We need the port through which a sealed vacuum vessel of 0.09 litre is pumped, then shut for good. 3,000 a year.

Take the outer face of the vessel's copper end plate as zero. The plate has a round well, 8.5 mm across and 5.5 deep. Below it a 6.1 mm hole goes on to 7.5 deep, where a 4.5 mm passage leads into the vessel. Before pumping, a 4.5 mm alignment pin has to go in and out through your port. The joint to the plate is made in a furnace at about 780 °C or hotter, and the vessel is baked near 450 °C while pumped.

Once shut, it must hold better than 10⁻⁶ mbar for years with no valve. What stays behind has to fit under a cover with a 13 mm bore, whose floor is 6 mm outside the plate's face.

A port that shuts once and never opens can be a soft copper tube, squeezed until its walls weld cold. Oxygen-free copper brazes cleanly and flows under the pinch. The tube is sawn from 6 × 0.5 mm stock, so its 5 mm bore passes the 4.5 mm pin. It starts 40 mm longer to reach the pump, and the tail is cut off after the pinch.

The lowest 2 mm sit in the plate's 6.1 mm hole, with 0.05 mm a side for filler. The tube stays round for 8 mm, which puts 6 mm, one tube diameter, between the braze and the start of the flattening. It then tapers over 3.5 mm to a solid blade, drawn 8.9 wide, 1.2 thick and 1.5 long. The real seam must be squeezed much thinner than the two 0.5 mm walls, or it won't weld.

The remaining stub is 13 mm long. It ends 5.5 mm outside the plate's face, 0.5 mm short of the cover's floor.

The model, in CadQuery:

```python
"""Exhaust tube. What stays on the unit once it is pumped and pinched off.

Z = 0 is the tube's inner end, 7.5 mm deep in the plate; Z runs outward, so the plate's outer face is at Z = 7.5.
"""

import cadquery as cq

TUBE_D = 6
TUBE_WALL = 0.5
TUBE_ROUND_L, PINCH_TAPER_L, PINCH_L, PINCH_W = 8, 3.5, 1.5, 8.9
TUBE_BORE = TUBE_D - 2 * TUBE_WALL


def rod(d, z0, z1):
    """A cylinder on the axis of the piece that is being built."""
    return cq.Workplane("XY", origin=(0, 0, z0)).circle(d / 2).extrude(z1 - z0)


def taper(d, x_radius, y_radius):
    """The run from the round tube to the flat of the pinch."""
    return (
        cq.Workplane("XY", origin=(0, 0, TUBE_ROUND_L))
        .circle(d / 2)
        .workplane(offset=PINCH_TAPER_L)
        .ellipse(x_radius, y_radius)
        .loft()
    )


pinch = (
    cq.Workplane("XY", origin=(0, 0, TUBE_ROUND_L + PINCH_TAPER_L))
    .ellipse(PINCH_W / 2, 1.2 * TUBE_WALL)
    .extrude(PINCH_L)
)
tube = (
    rod(TUBE_D, 0, TUBE_ROUND_L)
    .union(taper(TUBE_D, PINCH_W / 2, 1.2 * TUBE_WALL))
    .union(pinch)
    .cut(rod(TUBE_BORE, 0, TUBE_ROUND_L))
    .cut(taper(TUBE_BORE, PINCH_W / 2 - 2 * TUBE_WALL, 0.2 * TUBE_WALL))
)

result = tube
```
